The flight controller of our quadcopter must be kept from the frame's vibration. This part carries it on four silicone balls, together with two radios.

Datum: the centre of the aircraft, x to the side, y fore and aft. The balls stand at x ±38, y ±48. Each has a groove that snaps into a 7 mm hole in a 2 mm panel, with a flange 9.6 mm across on both faces. The flight controller (32.5 x 45.5 mm, 27 g) sits at the centre. The receiver (18 x 32 mm, 10 g) is centred at x = 35 and the telemetry radio (20 x 32 mm, 12 g) at x = -35, their long sides along y.

The part must be able to sway up through an opening 114 mm across. Leads pass up and down beside it. 300 a year, for dry outdoor use.

Three light units side by side need a flat floor, and the balls' grooves ask for a 2 mm panel. I rout it from phenolic laminate, which is light and does not conduct under the radios.

The outline follows what it carries. A middle field 58 mm long holds the flight controller. Two side lobes reach x = ±48 under the radios. Four arms run out to the balls. Overall it is 96 x 111 mm, so it passes the 114 mm opening with 1 mm to spare at each end.

The notches between lobes and arms let leads through and save mass. The arms are about 7.5 mm wide at their narrowest, plenty for 49 g of equipment shared by four. Round each 7 mm hole at least 3.4 mm of laminate remains, so the balls' flanges bear fully. Corners have a 2 mm radius, which the router's cutter can follow.

CAD program (build123d, mm):

```python
"""Controller plate."""

from build123d import *

PLATE = 2
CONTROLLER_DAMPERS = (76, 96)
DAMPER_NECK = 7
CONTROLLER_EDGE = [(48, 18), (22, 20), (22, 26), (46, 44), (46, 53), (35, 56), (15, 29)]


def mirrored(half):
    """A whole outline from its right half."""
    return half + [(-x, y) for x, y in reversed(half)]


def quartered(quarter):
    """A whole outline from its first quarter."""
    return mirrored([(x, -y) for x, y in reversed(quarter)] + quarter)


def outline(points, radius=0, plane=Plane.XY):
    """A polygon with all its corners rounded."""
    if sum(a[0] * b[1] - b[0] * a[1] for a, b in zip(points, points[1:] + points[:1])) < 0:
        points = points[::-1]
    with BuildSketch() as sketch:
        Polygon(*points, align=None)
        if radius:
            fillet(sketch.vertices(), radius)
    return plane * sketch.sketch


with BuildPart() as plate:
    with BuildSketch():
        add(outline(quartered(CONTROLLER_EDGE), 2))
        with GridLocations(*CONTROLLER_DAMPERS, 2, 2):
            Circle(DAMPER_NECK / 2, mode=Mode.SUBTRACT)
    extrude(amount=PLATE)

result = plate.part
```
